Left half of a toy's gearbox, greased, 200,000 a year. Millimetres: x from the split, y rearward, z above the floor.

- Gears up to 18.6 across turn about x-axes at (y 20, z 35.5) and (30.4, 31.3), and reach x 22.1. The first axis has a fixed 2 mm shaft.
- A 6.4 crank journal on the second axis and an 11 lever tube at (45, 42) both taper inward by 0.8°. Their arms start at x 29.9, and a rod at x 35 loads them against each other with up to 40 N.
- Shared with the other half: an upright 5.2 neck at y 12.55, z 18.9 to 25.9, with a 2 mm shaft above it to z 44.6; its washer pushes up 3 N at z 19.9. Also an upright 2 mm pin at y 20, z 21.9 to 32.2. The shaft carries a gear 11 across, z 26.1 to 28.8 with its hub, and the pin one 11.8 across, z 26 to 32.2. Both halves bulge, 7.6 across, round a motor screw at (36.6, 36.8).
- Three joining screws, tapping, ST2.2: (2.4, 27.8), (39.4, 20.5), (34.6, 44.2), with 3.8 spigots.
- Chassis posts at (x 18.2, y 0.4) and (14, 44.6), tops at z 22.9, with 3.75 spigots and ST2.2 screws.
- A lifting arm stops against y 50.8, z 31 to 33.4, up to x 8.9.
- When the toy's upper part, a robot, is lowered on at assembly, its roof's edge passes behind y 48.4, outside x 23.6.

All gears should drop in from one side, so the tray is a deep cup open at the split, injection moulded in ABS with 1.4 mm walls and draft along x. Its end wall's inner face lies at x 22.2, 0.1 mm beyond the gears.

The rod's 40 N matters most. Crank and lever each get a bearing 7.4 mm long, running out from the end wall to x 29.6; a lead-in takes the outer 0.5 mm. The rod acts 9.4 mm from the middle of the other 6.9 mm, so the journal's bearing sees about 40 / (6.4 x 6.9) x (1 + 6 x 9.4 / 6.9) = 8 MPa where the lead-in ends, well under ABS's strength. A rib joins the two bearings and takes the rod's load directly. Both bores follow the taper. Outside the wall the lever's is open behind y 48.4, but still wraps most of the tube. A pushing rod presses the tube toward this gap, where only the gap's edges and the closed 1.4 mm ring in the wall hold it; try that with 40 N on a sample before the mould is cut.

The fixed shaft is pressed 4 mm deep into a 1.97 mm blind bore. Neck, upright shaft and pin lie in half-round seats at the split, and the lid closes them.

Screw ears and feet have 3.86 mm seats for the spigots, which locate the box. The feet's holes and seats lie across the mould's draw, so a slide must core them from below. A solid block behind the cup stops the lifting arm.

The part in CadQuery (millimetres):

```python
"""Gearbox tray."""

import math
import cadquery as cq

THIN = 1.4  # housings
DRAFT = 1
SCREW_HOLE = 2.4
SPIGOT_SEAT = 3.86
SPIGOT_HIGH = 1
SHAFT = 2
SHAFT_FIRM = 1.97
GEAR_BORE = 2.1
LEAD_IN, LEAD_IN_DEEP = 0.2, 0.5  # at the mouth of a bore
LIFT = 98.5  # degrees that the spine, the lifting arm, turns about SPINE_ROOT from lying to its stop
SPINE_ROOT = 45 + 42j
CRANK_X = (29.9, 33.7)
JOURNAL = 6.4
HUB_R = 5.5
LUG_R = 7
LUG_DRAFT = 2
TUBE_TAPER = 0.8
HEEL_Y, HEEL_LONG, LUG_BACK = 55, 2.4, 48.4


def cis(degrees):
    return complex(math.cos(math.radians(degrees)), math.sin(math.radians(degrees)))


MODULE, PINION_SHIFT = 0.5, 0.4
PINION_R, FIRST_WHEEL_R, WHEEL_R, SPUR_R = (teeth * MODULE / 2 for teeth in (9, 33, 36, 20))
MAIN_AXIS, LAY_LINE, MOTOR_LINE = 20 + 35.5j, -22, 7
LAY_AXIS = MAIN_AXIS + (PINION_R + WHEEL_R) * cis(LAY_LINE)  # of the crank too
MOTOR_AXIS = MAIN_AXIS + (PINION_R + FIRST_WHEEL_R) * cis(MOTOR_LINE)
CROWN_Y = MAIN_AXIS.real
TURN_Y = CROWN_Y - PINION_R - PINION_SHIFT * MODULE - SPUR_R  # of the neck and the upright shaft
MOTOR_SCREWS = (-6.2, 6.2)
TRAY_X = 23.6
TRAY_EAR = 2.5
GEARBOX_FLOOR = 25.9
EAR_Z = (22.9, 25.3)
GEARBOX_SCREWS = [(2.4 + 27.8j, 5 + 27.8j), (39.4 + 20.5j, 38.2 + 22.6j), (34.6 + 44.2j, 33.8 + 41.8j)]  # each screw, and where its ear meets the wall
MOUNT_SCREWS = [(18.2, 0.4), (14, 44.6)]
MAIN_SHAFT = (-11.2, 26.2)
CROWN_PIN = (21.9, 32.2)
NECK_D = 5.2
COLLAR_Z = 18.9
UPRIGHT_SHAFT = (14, 44.6)
WASHER = (5.3, 10, 1)  # ISO 7089 M5
SPINE_WEB = 49.4


def pair(z):
    return (z.real, z.imag)


def rectangle(u0, u1, v0, v1):
    return [(u0, v0), (u1, v0), (u1, v1), (u0, v1)]


def contour(outline, x, inset=0):
    """An anticlockwise polygon as a wire across the x axis, drawn in by inset."""
    points = [complex(*p) for p in outline]
    corners = []
    for k, p in enumerate(points):
        a, b = (d / abs(d) for d in (p - points[k - 1], points[(k + 1) % len(points)] - p))
        p += inset * 1j * (a + b) / (1 + (a.conjugate() * b).real)
        corners.append(cq.Vector(x, p.real, p.imag))
    return cq.Wire.makePolygon(corners, close=True)


def slab(outline, start, end, draft, inset=0):
    """An outline extruded along x from start to end, narrowing by the draft on the way."""
    narrowing = (end - start) * math.tan(math.radians(draft))
    wires = [contour(outline, start, inset), contour(outline, end, inset + narrowing)]
    return cq.Workplane(obj=cq.Solid.makeLoft(wires, True))


def around(a, r, b, s, x):
    """The outline stretched round two circles, of radius r about a and s about b."""
    ahead = (b - a) / abs(b - a)
    turn = math.degrees(math.acos((r - s) / abs(b - a)))

    def on_a(degrees):
        return pair(a + r * ahead * cis(degrees))

    def on_b(degrees):
        return pair(b + s * ahead * cis(degrees))

    return (
        cq.Workplane("YZ", origin=(x, 0, 0))
        .moveTo(*on_a(turn))
        .threePointArc(on_a(90 + turn / 2), on_a(180))
        .threePointArc(on_a(270 - turn / 2), on_a(360 - turn))
        .lineTo(*on_b(-turn))
        .threePointArc(on_b(-turn / 2), on_b(0))
        .threePointArc(on_b(turn / 2), on_b(turn))
        .close()
        .val()
    )


def link(a, r, b, s, start, end, draft):
    """A plate round two circles, from start to end along x, narrowing by the draft on the way."""
    narrowing = (end - start) * math.tan(math.radians(draft))
    wires = [around(a, r, b, s, start), around(a, r - narrowing, b, s - narrowing, end)]
    return cq.Workplane(obj=cq.Solid.makeLoft(wires, True))


def boss(at, d, start, end, draft=0):
    """A round boss or hole along x from start to end, narrowing by the draft on the way."""
    long = abs(end - start)
    foot, way = cq.Vector(start, at.real, at.imag), cq.Vector(math.copysign(1, end - start), 0, 0)
    if draft:
        solid = cq.Solid.makeCone(d / 2, d / 2 - long * math.tan(math.radians(draft)), long, foot, way)
    else:
        solid = cq.Solid.makeCylinder(d / 2, long, foot, way)
    return cq.Workplane(obj=solid)


def bore(at, d, mouth, end, draft=0):
    """A hole along x from its mouth, which has a lead-in, to its end."""
    lead_in_end = mouth + math.copysign(1.2 * LEAD_IN_DEEP, end - mouth)
    lead_in = boss(at, d + 2 * LEAD_IN, mouth, lead_in_end, math.degrees(math.atan(LEAD_IN / LEAD_IN_DEEP)))
    return boss(at, d, mouth, end, draft).union(lead_in)


def upright(places, d, start, end):
    """Round holes along z from start to end."""
    return cq.Workplane("XY", origin=(0, 0, start)).pushPoints(places).circle(d / 2).extrude(end - start)


def gearbox_cup(end, sunk=0):
    """A half of the gearbox from the split to its end wall; sunk, the room inside."""
    end -= sunk
    floor, shelf = GEARBOX_FLOOR - THIN, GEARBOX_FLOOR + 4.5
    front = [(5, floor), (28, floor), (28, MAIN_AXIS.imag), (9, MAIN_AXIS.imag), (9, shelf), (5, shelf)]
    cup = slab(front, 0, end, 0.6, sunk)
    for at, d in [(MAIN_AXIS, 22.2), (LAY_AXIS, 22.6), (MOTOR_AXIS + MOTOR_SCREWS[1], 7.6)]:
        cup = cup.union(boss(at, d - 2 * sunk, 0, end, 0.8))
    return cup


wall, end = TRAY_X - THIN, CRANK_X[0] - 0.3
screws = [pair(screw) for screw, _ in GEARBOX_SCREWS]
heel = SPINE_ROOT + (complex(HEEL_Y, SPINE_WEB) - SPINE_ROOT) * cis(-LIFT)

# The room behind the gearbox in which the spine's hub and the lever turn.
hub_room = slab([(41.75, 28), (60, 28), (60, 55), (26.4, 55), (41.75, 36.7)], 0, wall, 0.6)

# The plate that carries the spine's pivot out from a half's end wall.
lug = link(SPINE_ROOT, LUG_R + 0.9, 36 + 33.6j, 2.9, 0, TRAY_X, LUG_DRAFT).cut(hub_room)

# Cup, bearings, feet, the screws' ears, the lug's plate and the stop for the spine's heel.
pin_z, top_z = CROWN_PIN[0] - 1.1, 39
tray = (
    gearbox_cup(TRAY_X)
    .union(lug)
    .union(slab(rectangle(TURN_Y - 4.1, TURN_Y + 4.1, COLLAR_Z + WASHER[2], GEARBOX_FLOOR - 1), 0, 4.1, 0.6))
    .union(
        cq.Workplane("XY", origin=(0, TURN_Y, pin_z))
        .box(2.5, CROWN_Y + 5 - TURN_Y, GEARBOX_FLOOR - 1 - pin_z, centered=False)
    )
    .union(
        cq.Workplane("XY", origin=(0, TURN_Y - 2.3, top_z))
        .box(2.5, 2.3 + 3.6, UPRIGHT_SHAFT[1] + 0.2 - top_z, centered=False)
    )
    .union(slab(rectangle(39, heel.real, heel.imag, heel.imag + HEEL_LONG), 0, 9.2, 0.6))
)
for (x, y), foot_wall in zip(MOUNT_SCREWS, (6, 36)):
    y0, y1 = sorted((foot_wall, y + math.copysign(3, y - foot_wall)))
    tray = tray.union(slab(rectangle(y0, y1, *EAR_Z), 0, x + 3, 0.5))
for screw, root in GEARBOX_SCREWS:
    tray = tray.union(link(screw, 2.9, root, 2.9, 0, TRAY_EAR, 0.6))

# Half seats along the split: the upright neck, the top of the shaft above it, and the upright pin.
tray = (
    tray.cut(gearbox_cup(TRAY_X, THIN))
    .cut(upright([(0, TURN_Y)], NECK_D + 0.1, COLLAR_Z, GEARBOX_FLOOR + 1))
    .cut(upright([(0, TURN_Y)], GEAR_BORE, 30, 50))
    .cut(upright([(0, CROWN_Y)], SHAFT, *CROWN_PIN))
    .cut(upright(MOUNT_SCREWS, SPIGOT_SEAT, EAR_Z[0] - 1, EAR_Z[0] + SPIGOT_HIGH + 0.1))
    .cut(upright(MOUNT_SCREWS, SCREW_HOLE, EAR_Z[0], EAR_Z[1] + 1))
)

# The left half, into which all gears are dropped. Its wall carries the main shaft, the crank's long bearing and the lever's.
tray = (
    tray.union(boss(MAIN_AXIS, 5, TRAY_X, MAIN_SHAFT[1] + 1.1, DRAFT))
    .union(boss(LAY_AXIS, JOURNAL + 3.4, TRAY_X, end, DRAFT))
    .union(boss(SPINE_ROOT, 2 * LUG_R, TRAY_X, end, LUG_DRAFT))
    .union(link(LAY_AXIS, 1, SPINE_ROOT, 1, TRAY_X, end - 0.5, DRAFT))  # the tie that takes the rod's pull
    .cut(slab(rectangle(LUG_BACK, 60, 30, 55), TRAY_X, end + 1, -DRAFT))  # lets the roof's edge pass as the robot is lowered on
    .cut(bore(MAIN_AXIS, SHAFT_FIRM, wall, MAIN_SHAFT[1]))
    .cut(bore(LAY_AXIS, JOURNAL + 0.1, end, wall, TUBE_TAPER))
    .cut(bore(SPINE_ROOT, 2 * HUB_R + 0.12, end, wall, TUBE_TAPER))
    .cut(cq.Workplane("YZ").pushPoints(screws).circle(SPIGOT_SEAT / 2).extrude(SPIGOT_HIGH + 0.1))
    .cut(cq.Workplane("YZ").pushPoints(screws).circle(SCREW_HOLE / 2).extrude(TRAY_EAR))
)

result = tray
```
